The drum is the rotating body of a ball-launching wheel with its motor inside; it turns at up to 6,500 rpm between side plates 42 mm either side of its mid-plane. Outside it carries a bonded rubber tread, 90 mm across and 53 mm wide. Inside, a magnet ring of 68 mm diameter and 20 mm length is bonded centrally. At one end it holds the outer ring of a 15 by 24 by 5 mm bearing, with the outer face 28 mm from the mid-plane; the inner ring is 17.9 mm across and must run free. A cap closes the other end at 27 mm, with a 67.96 mm spigot and four M2.5 screws on a 73 mm circle. The 200 W motor must be able to shed heat, and a ball pushes the tread with about 100 N. Make 800 a year.

Tread, magnets and bearing must share one axis at 6,500 rpm, so I turn the drum from 6061 and cut the outside, rotor bore and bearing seat in one chucking.

The outside is 78 mm, which leaves 6 mm of rubber. The wall over the magnets is 5 mm. Its own hoop stress is only 2,700 × 24.8² = 1.7 MPa; the M2.5 threads in its end decide the thickness, with 1.25 mm of metal on either side of them.

The 68 mm bore steps down by 1 mm in radius, 10 mm from the mid-plane, and so places the magnet ring. The end wall is 8 mm thick. Its 23.98 mm seat grips the bearing's outer ring against a 2 mm lip, whose 22 mm eye clears the inner ring. Eight 12 mm holes in that wall let air reach the windings.

The part in FreeCAD (millimetres):

```python
"""Launch drum."""

import math
import FreeCAD as App
import Part
from FreeCAD import Vector

TREAD_W = 54
DRUM_D, DRUM_BORE, DRUM_END, DRUM_WALL, DRUM_PCD, VENT_PCD, VENT_D = 78, 68, 30, 8, 73, 46, 12
WHEEL_BEARING = (15, 24, 5, 17.9)
WHEEL_PRESS = 0.02
ROTOR_L = 20
DRUM_EYE = 22
DRUM_VENTS = 8
DRUM_SCREWS = 4
DRUM_TAP = 7
DRUM_FLOOR = 2


def sin(degrees):
    return math.sin(math.radians(degrees))


def cos(degrees):
    return math.cos(math.radians(degrees))


def polar(r, angle):
    return r * cos(angle), r * sin(angle)


def ring_of(pcd, count):
    return [polar(pcd / 2, 360 * k / count) for k in range(count)]


def half_section(*corners):
    """A face through (radius, z), to be revolved about z."""
    points = [Vector(x, 0, z) for x, z in corners]
    return Part.Face(Part.makePolygon(points + points[:1]))


BEARING_Z, WHEEL_SEAT = DRUM_END - DRUM_WALL, WHEEL_BEARING[1] - WHEEL_PRESS
SEAT_FLOOR = DRUM_END - DRUM_FLOOR


def make_launch_drum():
    r, bore, seat_r, mouth = DRUM_D / 2, DRUM_BORE / 2, WHEEL_SEAT / 2, TREAD_W / 2
    floor = -SEAT_FLOOR
    section = half_section((DRUM_EYE / 2, -DRUM_END), (r - 0.5, -DRUM_END), (r, 0.5 - DRUM_END), (r, mouth - 0.5), (r - 0.5, mouth), (bore + 0.4, mouth),
                           (bore, mouth - 0.4), (bore, -ROTOR_L / 2), (bore - 1, -ROTOR_L / 2), (bore - 1, -BEARING_Z),
                           (seat_r + 0.4, -BEARING_Z), (seat_r, -BEARING_Z - 0.4), (seat_r, floor), (DRUM_EYE / 2, floor))
    drum = section.revolve(Vector(0, 0, 0), Vector(0, 0, 1), 360)
    holes = []
    for d, z, depth, places in ((VENT_D, -BEARING_Z, DRUM_WALL, ring_of(VENT_PCD, DRUM_VENTS)), (2.5, mouth, DRUM_TAP, ring_of(DRUM_PCD, DRUM_SCREWS))):
        for x, y in places:
            holes.append(Part.makeCylinder(d / 2, depth, Vector(x, y, z - depth)))
    return drum.cut(holes)


result = make_launch_drum()
Part.show(result)
```
